Where two links of a robot arm meet, eight countersunk screws lie round the seam. This part hides them and keeps splashes out of their recesses.

- Seat: a cylinder 86.8 mm across and 8 mm wide, open at one end. At the other is a shoulder 88 mm across.
- The screw heads are flush with the seat, their middles 4.2 mm from the open end.
- At the open end of some seams the next link turns, at up to 180°/s, 0.5 mm away; a loose plastic ring 0.35 mm thick lies in that gap.
- It must hold without glue, and come off and go on by hand for service.
- Traces of gear grease, daily wiping, fingers brushing past.
- The yearly need is 9,000.

To hold without glue the band has to be smaller than its seat. It is moulded with an 85 mm bore and stretches by 2 % to 86.8 mm: enough to stay put, and little enough to roll it off its seat by hand.

It is 8 mm wide, the whole seat, so it covers the screw recesses and ends level with the seam's face. There it meets the loose plastic ring and not the turning link.

As moulded it is 90 mm outside and 2.5 mm thick. On its seat it stands nearly 2 mm above the shoulder, which gives fingers an edge to lift it by. The two outer edges are rounded by 0.4 mm.

NBR withstands grease. A closed ring has no joint to open, and compression moulding forms it in one piece in a simple two-part tool.

The part in FreeCAD (millimetres):

```python
"""Large band. As moulded, before it is stretched into its groove."""

import FreeCAD as App
import Part
from FreeCAD import Vector

GROOVE = 0.6  # spigot and socket under the band
BAND_PROUD, BAND_STRETCH = 1, 0.021  # a band is moulded smaller than its groove

BARREL = 45  # radius
BAND = 8

neck = BARREL - 1
inner_r = (neck - GROOVE) * (1 - BAND_STRETCH)
outer_r = neck + BAND_PROUD

base = Vector(0, 0, -BAND)
band = Part.makeCylinder(outer_r, BAND, base).cut(Part.makeCylinder(inner_r, BAND, base))
rims = [e for e in band.Edges if isinstance(e.Curve, Part.Circle) and abs(e.Curve.Radius - outer_r) < 0.01]
band = band.makeFillet(0.4, rims)

result = band
Part.show(result)
```
